A cutting wire hangs between two ropes. At each end something must join wire to rope and also feed the current in.

- Wire: nickel-chromium, 0.7 mm, about 230 °C while cutting, changed often by hand.
- Rope: aramid, 2 mm, ending in a knot.
- Pull: 30 N, with rope and wire close to one line so that the joint doesn't twist the wire.
- Current: 6.3 A, through a ring lug for M3, 0.8 mm thick.
- The rope passes a ceramic eyelet with a 2.2 mm bore. If the wire breaks, the joint must stop there.
- It hangs free, so it should be small and light, and have no edges that cut rope.
- 160 a year.

The joint has to conduct, stand heat and take fine threads, so it is brass C360, a free-cutting grade. A piece of 8 mm square bar, 20 long, is far too big for the eyelet's bore and has flats for the lug.

Rope and wire enter from opposite ends on the same axis. The rope runs through a 2.2 mm hole into a 5 mm cross hole that holds its knot. The wire enters a 2.2 mm bore, 10 deep, with a 4 mm mouth so that it threads in easily. Two millimetres of brass remain between the cross hole and the bore.

An M3 thread runs right through, 7 mm from the end where the wire enters. A screw from each side pinches the wire flat between the tips, and one of them also holds the lug. The wire is never wound or bent. After drilling in a jig, tumbling rounds the outer edges. It hardly reaches the edge that the knot pulls on, where the rope's hole meets the cross hole, so that one is rounded with abrasive cord, drawn through both holes.

The part in CadQuery (millimetres):

```python
"""Wire clamp. Hangs on a knot in the rope and swings into line, so that no taper bends the wire.
One screw holds the lead's lug, and the other pinches the wire against its tip, which stands proud in the bore."""

import cadquery as cq

EYELET_BORE = 2.2
ROPE_D = 2
CLAMP, CLAMP_L, CLAMP_BORE, CLAMP_MOUTH, CLAMP_SCREW, KNOT_D, KNOT_X = 8, 20, 2.2, 4, 13, 5, 5.5

result = (
    cq.Workplane("XY")
    .box(CLAMP_L, CLAMP, CLAMP, centered=(False, True, True))
    .faces(">Z").workplane(origin=(0, 0, 0))
    .pushPoints([(KNOT_X, 0)]).hole(KNOT_D)
    .pushPoints([(CLAMP_SCREW, 0)]).hole(3)
    .faces("<X").workplane(origin=(0, 0, 0))
    .cskHole(EYELET_BORE, 2 * ROPE_D, 90, depth=KNOT_X)
    .faces(">X").workplane(origin=(0, 0, 0))
    .cskHole(CLAMP_BORE, CLAMP_MOUTH, 90, depth=CLAMP_L / 2)
)
```
